- Carries the swivel reducer of a painting robot on its pedestal. Datum: the upright axis and the pedestal's top face, z = 0.
- Pedestal: bore 380 mm; twelve M12 threads on a 412 mm circle, from 15°; a 10 mm pin at 60° on that circle, 10 mm proud; an O-ring groove, 386 to 394 mm.
- Reducer case: spigot 290 mm; flange 346 mm across, its underside at z = −1; twelve 13.5 mm holes on a 320 mm circle, from 15°.
- Turning shoulder: its skirt, 350 mm across, reaches down to z = 42 and carries the air seal; above z = 82 it is wider. A stop peg sweeps outside 226 mm radius. The two crash buffers that it meets stand on the pedestal and reach in to 223 mm radius, at z = 33.
- Mastering gauge: when the swivel stands at zero, one 6 mm pin goes into the shoulder at 90° and z = 91, and the other into this part, 26 mm below.
- Loads: 3.4 kN m of torque; 9.0 kN m of tilt or 45 kN of side push in a crash.
- Paint mist outside, purge air inside.
- 300 needed yearly.

Two bolt circles, two centrings and a heavy tilt call for a stiff ring. Ductile iron, sand cast without a core, milled from both sides and drilled once from the side for the gauge, gives that and takes threads well.

A 379.85 mm spigot, 28 mm deep, centres the ring in the pedestal. A 290.1 mm bore centres the reducer, and the threads for its screws run 27 mm deep. At 55 kN a screw and 0.15 friction, the reducer's joint holds 12 × 55 × 0.15 × 160 = 15,800 N m. A crash's side push and the full torque together ask 45 + 3,400 / 160 = 66 kN of its 12 × 55 × 0.15 = 99 kN of friction. Tilt adds 4 × 9,000 / (12 × 0.32) = 9.4 kN to the worst screw.

Above the 37 mm flange a collar rises to z = 79. The shoulder's skirt turns inside it with about 4 mm of gap, so mist has no straight way to the seal. The pedestal screws sit in pockets open to the rim, on an 18 mm floor. Four M10 threads jack the ring off its spigot.

The part in build123d (millimetres):

```python
"""Seat ring."""

from collections import namedtuple
from functools import cache
from build123d import *

TO_X = Rot(0, 90, 0)
FLIP = Rot(180, 0, 0)
LEAD_IN = 0.5
PLAY, REDUCER_PLAY = 0.15, 0.1  # of a turned spigot, and of a reducer, in a milled seat
PITCH = {3: 0.5, 4: 0.7, 5: 0.8, 6: 1.0, 8: 1.25, 10: 1.5, 12: 1.75, 16: 2.0, 20: 2.5, 24: 3.0}
CORE = {3: 2.5, 4: 3.3, 5: 4.2, 6: 5.0, 8: 6.8, 10: 8.5, 12: 10.2, 16: 14.0, 20: 17.5, 24: 21.0}
CLEAR = {3: 3.4, 4: 4.5, 5: 5.5, 6: 6.6, 8: 9.0, 10: 11.0, 12: 13.5, 16: 17.5, 20: 22.0}
SINK = {3: 6.5, 4: 8.0, 5: 10.0, 6: 11.0, 8: 15.0, 10: 18.0, 12: 20.0}


def broken(profile, edge=LEAD_IN):
    """A profile of (diameter, z) as corners (radius, z), counter-clockwise, with a lead-in on each square outer edge. A third number is that corner's own chamfer."""
    points = [(p[0] / 2, p[1], p[2] if len(p) > 2 else None) for p in profile]
    if sum(a[0] * b[1] - b[0] * a[1] for a, b in zip(points, points[1:] + points[:1])) < 0:
        points.reverse()
    corners = []
    for before, (r, z, own), after in zip(points[-1:] + points[:-1], points, points[1:] + points[:1]):
        a, b = Vector(before[0] - r, before[1] - z), Vector(after[0] - r, after[1] - z)
        square = r > 0 and abs(a.dot(b)) < 1e-6 and b.cross(a).Z > 0 and min(a.length, b.length) > 2.5 * edge
        size = own if own is not None else edge * square
        corners += [(r + v.X * size, z + v.Y * size) for v in (a.normalized(), b.normalized())] if size else [(r, z)]
    return corners


def half_section(profile, edge=LEAD_IN):
    """The sketch that is revolved about z."""
    return Face(Wire.make_polygon([(r, 0, z) for r, z in broken(profile, edge)]))


def spun(profile, at=Location()):
    """A round body, to add or to cut with."""
    return at * Solid.revolve(half_section(profile, 0), 360, Axis.Z)


def rod(d, z0, z1, at=Location()):
    return at * Solid.make_cylinder(d / 2, abs(z1 - z0), Plane.XY.offset(min(z0, z1)))


def circle_of(count, d, z=0, start=0, turn=Location()):
    """Places on a bolt circle."""
    return [Rot(0, 0, start + 360 * k / count) * Pos(d / 2, 0, z) * turn for k in range(count)]


Bore = namedtuple("Bore", "at d depth tap thread pitch sink through reamed", defaults=(0, 0, 0, None, False, False))


def tapped(places, m, thread, through=False, pitch=None):
    core, pitch = m - pitch if pitch else CORE[m], pitch or PITCH[m]
    return [Bore(at, core, thread if through else thread + 2.5 * pitch, m, thread, pitch, None, through) for at in places]


def clearance(places, m, depth, sink=0, wide=0):
    return [Bore(at, CLEAR[m], depth, sink=(wide or SINK[m], sink) if sink else None, through=True) for at in places]


Dowel = namedtuple("Dowel", "d length sunk")
RING_DOWEL = Dowel(10, 24, 14)


def dowel_hole(dowel, at, depth):
    """In the mating piece, a drill's size over the dowel, which only clocks it or takes a blow."""
    return [Bore(at, dowel.d + (0.2 if dowel.d < 13 else 0.27), depth)]


def gauge_hole(at, d=6):
    """One of two holes across a joint, which take the pins of the mastering gauge when the axis stands at its zero."""
    return [Bore(at * Pos(0, 0, 1), d, d + 1, reamed=True)]


def cutters(holes):
    tools = []
    for h in holes:
        first = [h.sink] if h.sink else [(h.tap, h.thread)] if h.tap and not h.through else []
        d = h.tap if h.tap and h.through else h.d
        steps = [(0, 0.01), ((first or [(d, 0)])[0][0], 0.01), *(p for wide, deep in first for p in ((wide, -deep), (d, -deep)))]
        tools.append(spun([*steps, (d, -h.depth), (0, -h.depth - (0 if h.through else 0.3 * d))], h.at))
    return tools


def moved(at, places, then=Location()):
    return [at * p * then for p in places]


def radial(count, d, z, start):
    """Places round a cylinder, their z pointing outward."""
    return circle_of(count, d, z, start, TO_X)


Gear = namedtuple("Gear", "module teeth z0 z1")
Reducer = namedtuple("Reducer", "carrier height recess floor bore crank sun pins spigot flange front back end case_circle case_screw case_count circle screw")
REDUCER1 = Reducer(260, 110, 204, 26, 56, Gear(1.5, 36, -21, -7), Gear(1.5, 60, -22, -6), 52, 290, 346, 43, 70, 102, 320, 12, 12, 232, 12)


def case_bolts(reducer, z, turn=Location()):
    return circle_of(reducer.case_count, reducer.case_circle, z, 180 / reducer.case_count, turn)


DRUM_TOP = 296
DRUM_BORE = 380
RING_CIRCLE = 412
RING_BOLTS, RING_PIN = circle_of(12, RING_CIRCLE, 0, 15), circle_of(1, RING_CIRCLE, 0, 60)[0]
CARRIER1, RING_OUTSIDE, RING_FLANGE, RING_COLLAR, RING_TOP, RING_BORE, RING_SPIGOT = 365, 444, 37, 388, 79, 360, 28
RING_LEDGE = CARRIER1 - REDUCER1.back - DRUM_TOP
RING_SEAT = REDUCER1.spigot + REDUCER_PLAY
SEAT_RING = [(RING_SEAT, -RING_SPIGOT), (DRUM_BORE - PLAY, -RING_SPIGOT), (DRUM_BORE - PLAY, 0), (RING_OUTSIDE, 0, 0), (RING_OUTSIDE - 2, RING_FLANGE - 3), (RING_OUTSIDE - 8, RING_FLANGE), (RING_COLLAR + 2, RING_FLANGE),
             (RING_COLLAR - 1, RING_TOP), (RING_BORE, RING_TOP), (RING_BORE - 4, RING_LEDGE), (RING_SEAT, RING_LEDGE)]
RING_JACKS = circle_of(4, RING_CIRCLE, RING_FLANGE)  # M10, to lift it off its spigot
SCALLOP, SCALLOP_FLOOR = 34, 18  # the bolts stand in pockets that are open to the rim
SCALLOPS = moved(Location(), RING_BOLTS, Pos(7, 0, RING_FLANGE))
GAUGE1 = 180  # the gauge's angle on the shoulder, which itself stands at -90 degrees when the swivel is at zero


def seat_ring_holes():
    return (clearance(moved(Pos(0, 0, SCALLOP_FLOOR), RING_BOLTS), 12, SCALLOP_FLOOR) + tapped(RING_JACKS, 10, RING_FLANGE, True) + gauge_hole(radial(1, RING_COLLAR, RING_TOP - 14, GAUGE1 - 90)[0])
            + tapped(case_bolts(REDUCER1, RING_LEDGE), 12, RING_SPIGOT + RING_LEDGE, True) + dowel_hole(RING_DOWEL, RING_PIN * FLIP, RING_DOWEL.length - RING_DOWEL.sunk + 1))


@cache
def make_seat_ring():
    with BuildPart() as seat:
        revolve(half_section(SEAT_RING, 0), Axis.Z)
        add([rod(SCALLOP, SCALLOP_FLOOR - RING_FLANGE, 1, at) for at in SCALLOPS] + cutters(seat_ring_holes()), mode=Mode.SUBTRACT)
    return seat.part


result = make_seat_ring()
```
